A pneumatic slide's end position is set by a screw that runs against an elastic buffer. Distances are from the screw's tip, in its rearmost setting.

- Holder: aluminium, M16 × 1, from about 4 to 21 mm behind the tip. The screw is put in from behind and must advance 12 mm.
- Buffer: in a hardened cup with a 13 mm pocket, its face 1 mm below the cup's rim. It may be squeezed by 2.5 mm. Beyond that, the rim must take the load; the rim is 19 mm across.
- Lock: a sleeve with 33 mm of M16 × 1 thread jams on the holder's rear face. The screw must be adjustable through it from behind, past a 14 mm opening.
- Load: 2,750 N at full squeeze, with impacts on the rim in an overload.
- Oily, sometimes damp air.
- 3,000 a year.

Nose and shoulder need a hard skin and the thread should stay tough, so I turn it from C45 and induction harden only the front. Zinc plating keeps rust off, and baking follows it.

The 12 mm nose enters the pocket with 0.5 mm all round. It is 3.5 mm long: 1 mm to reach the buffer and 2.5 mm of squeeze. Then the collar behind it lands on the rim, on about 29 mm². The collar is 14.75 mm across, under the thread's root, so it passes the holder and an overload doesn't bruise the thread. A 0.5 mm fillet joins nose and collar.

The screw is 50 mm long. Advanced by 12 mm, it still reaches about 17 mm into the sleeve. The rear end has a socket for an 8 mm key, 9 mm deep, with a pilot hole of 8.3 mm that goes on to 33 mm. The section left there carries 2,750 N at about 23 MPa.

The model, in CadQuery:

```python
"""Stop screw. Its nose (z = 0) squeezes the buffer. Only an overload brings its hardened collar onto the cup's rim."""

from math import radians, tan
import cadquery as cq

LEAD = 0.3  # chamfer at the nose's tip
QUENCH_R = 0.5  # inside corners of hardened pieces
STOP_D = 16
STOP_L = 50
STOP_CHAMFER = 0.8
SOCKET_AF, SOCKET_DEEP, SOCKET_PILOT, SOCKET_PILOT_DEEP = 8.1, 9, 8.3, 33  # for an 8 mm key
CUP_POCKET_DEEP = 13
BUFFER_T = 12
SQUEEZE = 2.5  # of a buffer, before the stop's collar meets the cup's rim
NOSE_D, NOSE_L = 12, CUP_POCKET_DEEP - BUFFER_T + SQUEEZE
COLLAR_D, COLLAR_L, RIM_BREAK = 14.75, 2, 0.1  # the collar lies under the thread's root, and bears on 29 mm2 of the rim


def drilled(d, depth, z):
    """The cutter for a blind hole down from z that ends in the point of a 140 degree drill."""
    return (
        cq.Workplane("XZ")
        .polyline([(0, z), (d / 2, z), (d / 2, z - depth), (0, z - depth - d / 2 / tan(radians(70)))])
        .close()
        .revolve(360, (0, 0, 0), (0, 1, 0))
    )


STOP_END_D = STOP_D - 2 * STOP_CHAMFER
STOP_THREAD_AT = NOSE_L + COLLAR_L + (STOP_D - COLLAR_D) / 2

stop = (
    cq.Workplane("XZ")
    .moveTo(0, 0)
    .lineTo(NOSE_D / 2 - LEAD, 0)
    .lineTo(NOSE_D / 2, LEAD)
    .lineTo(NOSE_D / 2, NOSE_L - QUENCH_R)
    .tangentArcPoint((QUENCH_R, QUENCH_R), relative=True)
    .lineTo(COLLAR_D / 2 - RIM_BREAK, NOSE_L)
    .lineTo(COLLAR_D / 2, NOSE_L + RIM_BREAK)
    .lineTo(COLLAR_D / 2, NOSE_L + COLLAR_L)
    .lineTo(STOP_D / 2, STOP_THREAD_AT)
    .lineTo(STOP_D / 2, STOP_L - STOP_CHAMFER)
    .lineTo(STOP_END_D / 2, STOP_L)
    .lineTo(0, STOP_L)
    .close()
    .revolve(360, (0, 0, 0), (0, 1, 0))
)
socket = (
    cq.Workplane("XY", origin=(0, 0, STOP_L))
    .transformed(rotate=(0, 0, 30))
    .polygon(6, SOCKET_AF, circumscribed=True)
    .extrude(-SOCKET_DEEP)
)

result = stop.cut(drilled(SOCKET_PILOT, SOCKET_PILOT_DEEP, STOP_L)).cut(socket)
```
